A covered linear axis has a long fixed lid between two slots through which its carriage reaches out. Heights are from the module's base, widths from its centre plane.

- The end blocks stand 420 mm apart and are clamped to the frame; the cover must never hold them apart. Allow 0.3 mm either way on its length.
- At each end two 3 mm pins, 12 long, locate it at ±16, height 36. They enter the blocks by 5 mm.
- Its top lies at 40, its long edges at ±22.
- Sealing strips 12 × 1 mm, centred at ±27 and height 36.35, must be guided along those edges.
- The carriage passes below: up to 36.5 within ±7.5, then falling at 45° to 30.5. A plate passes above at 41.
- A hand wiping it presses with 20 N at mid-length. It must not touch the carriage.
- Dust and chips; 1,500 a year.

The section is the same all along and has a groove in each edge, so I extrude it in 6063-T6 and saw it. Only the pin holes are drilled.

At 419.4 mm long it stays clear of the blocks even at the end of its saw tolerance.

The middle is 2.2 mm thick, which leaves 1.3 mm over the carriage. That is too thin for a 3 mm pin, and a flat strip of it has a second moment of only 39 mm⁴. Two ribs, 6 mm wide at the foot and reaching down to 33, take the pins and raise this to about 760 mm⁴. Their inner flanks slope at 45°, parallel to the carriage. 20 N then bends the cover by 20 × 420³ / (48 × 69,000 × 760) = 0.6 mm.

The grooves are 1.3 high and 1.5 deep, so each holds 1 mm of the strip's width, on a lip that is 1.6 thick at the edge.

CAD program (OpenSCAD, mm):

```openscad
// Cover.

$fn = 96;

TRACK_Y = 27;  // middle of each sealing strip from the centre plane
LEAD_IN = 0.3;
PRESS = 0.02;
DIE_R = 0.4;  // corners of extrusions
FRAME_L = 420;
FRAME_H = 40;
GAP_W = 10;
GROOVE_SUNK = 3;
// guides a strip
GROOVE_DEPTH = 1.5;
GROOVE_H = 1.3;
GROOVE_LIP = 1.6;
DOWEL_D = 3;
DOWEL_IN = 7;
COVER_L = FRAME_L - 0.6;  // sawn within 0.3, it stays clear of both end blocks
COVER_T = 2.2;
COVER_PIN_Y = 16;
COVER_PIN_Z = 36;
COVER_RIB_W = 6;
COVER_RIB_Z = 33;
STRIP_Z = FRAME_H - GROOVE_SUNK - GROOVE_H / 2;
SIDES = [1, -1];
eps = 0.01;

// The outline whose right half is given from the bottom up.
function both_halves(half) =
    concat(half, [for (i = [len(half) - 1 : -1 : 0]) [-half[i][0], half[i][1]]]);

// Goes down from the origin, with its z axis pointing out of the metal.
module hole(d, depth, lead_in = 0) {
    translate([0, 0, -depth])
        cylinder(d = d, h = depth + eps);
    if (lead_in > 0)
        translate([0, 0, -lead_in])
            cylinder(r1 = d / 2, r2 = d / 2 + lead_in + eps, h = lead_in + eps);
}

// Rounds every corner, inner ones first.
module rounded(r) {
    offset(r = r) offset(delta = -r)
        offset(r = -r) offset(delta = r)
            children();
}

module cover_section() {
    edge = TRACK_Y - GAP_W / 2;
    under = FRAME_H - COVER_T;
    inner = COVER_PIN_Y - COVER_RIB_W / 2;
    outer = COVER_PIN_Y + COVER_RIB_W / 2;
    rounded(DIE_R)
        difference() {
            polygon(both_halves([
                [inner - under + COVER_RIB_Z, under],
                [inner, COVER_RIB_Z],
                [outer, COVER_RIB_Z],
                [edge, STRIP_Z - GROOVE_H / 2 - GROOVE_LIP],
                [edge, FRAME_H]
            ]));
            for (s = SIDES)
                translate([s * edge, STRIP_Z])
                    square([2 * GROOVE_DEPTH, GROOVE_H], center = true);
        }
}

module cover() {
    difference() {
        rotate([90, 0, 90])
            linear_extrude(height = COVER_L, center = true)
                cover_section();
        for (s = SIDES, t = SIDES)
            translate([s * COVER_L / 2, t * COVER_PIN_Y, COVER_PIN_Z])
                rotate([0, s * 90, 0])
                    hole(DOWEL_D - PRESS, DOWEL_IN + 1, LEAD_IN);
    }
}

cover();
```
